Behind a welding robot's base, the cables, some at 220 V, need a kick-proof enclosure between the casting and a removable socket panel. Heights are from the base's underside, lengths rearward from the casting's end face. The casting ends in a machined rim 196 mm wide and 158 high, 28 long, its top corners chamfered 6 mm, with M5 threads in both sides at -7, heights 40 and 128. The panel is also 196 wide, its top at 157.5 and its outer face at 68. Its top corners are cut out 7 mm square. It has M5 nuts in its side tabs at 54, at the same two heights, and closes the floor itself. Nothing may touch the column plate below. We build 300 a year.

Rim and panel have the same width, so one bent U can cover both. I use 2 mm S235, laser-cut, bent twice and powder-coated, which needs no welding and no tool of its own at this number. But an unbroken coat would insulate the box from the earthed casting, and a damaged cable could make it live. So a 12 mm circle round one of the holes for the casting's screws is masked from the coat on the outside, and the screw's head earths the box on bare steel.

The U is 201 mm wide outside, so its 197 mm inside is 1 mm more than the width of rim and panel. An inside of just 196 would leave no play: a coat of 0.08 mm on each inner face would already make it 0.16 mm too narrow to slip on. With the extra width, 0.84 mm is left over the rim after coating, and the screws draw the legs in by the half millimetre a side. Its top is at 160, just over the rim's 158. The inner bend radius is 6 mm, and the rim's 6 mm chamfer and the panel's cut-out corners stay clear of it. The box is 84 mm long: it overlaps the rim by 14 mm, enough for a row of screws 7 mm from the edge, and ends 2 mm beyond the panel's face, so the panel's edge is shielded.

The legs stop 8 mm above the base's underside, clear of the column plate. Each side has four 6 mm holes for M5, two into the casting and two into the panel's nuts. The extra millimetre takes up the error of the bends.

CAD program (CadQuery, mm):

```python
"""Connector box. x runs rearward, with the casting's end face at x = 194; z = 0 is the base's underside."""

import cadquery as cq

DUCT_END = 194
BOX_W, BOX_TOP, BOX_BOTTOM, BOX_FRONT, BOX_END, BOX_T, BOX_R = 201, 160, 8, 180, 264, 2, 6  # 1 mm wider inside than rim and panel; the screws draw the legs in
BOX_SCREW_Z = (40, 128)
PANEL_X = BOX_END - 2
PANEL_SCREW_X = PANEL_X - 14


def bent(width, top, radius):
    """A block with its two upper long edges rounded, from the box's front to its end."""
    return (
        cq.Workplane("XY", origin=(BOX_FRONT, 0, BOX_BOTTOM))
        .box(BOX_END - BOX_FRONT, width, top - BOX_BOTTOM, centered=(False, True, False))
        .edges("|X and >Z")
        .fillet(radius)
    )


BOX_HOLES, BOX_HOLE_D = [(x, z) for x in ((BOX_FRONT + DUCT_END) / 2, PANEL_SCREW_X) for z in BOX_SCREW_Z], 6  # round one of the casting's, a 12 mm circle outside is masked from the coat, to earth the box

holes = cq.Workplane("XZ").pushPoints(BOX_HOLES).circle(BOX_HOLE_D / 2).extrude(BOX_W, both=True)

box = (
    bent(BOX_W, BOX_TOP, BOX_R + BOX_T)
    .cut(bent(BOX_W - 2 * BOX_T, BOX_TOP - BOX_T, BOX_R))
    .cut(holes)
)

result = box
```
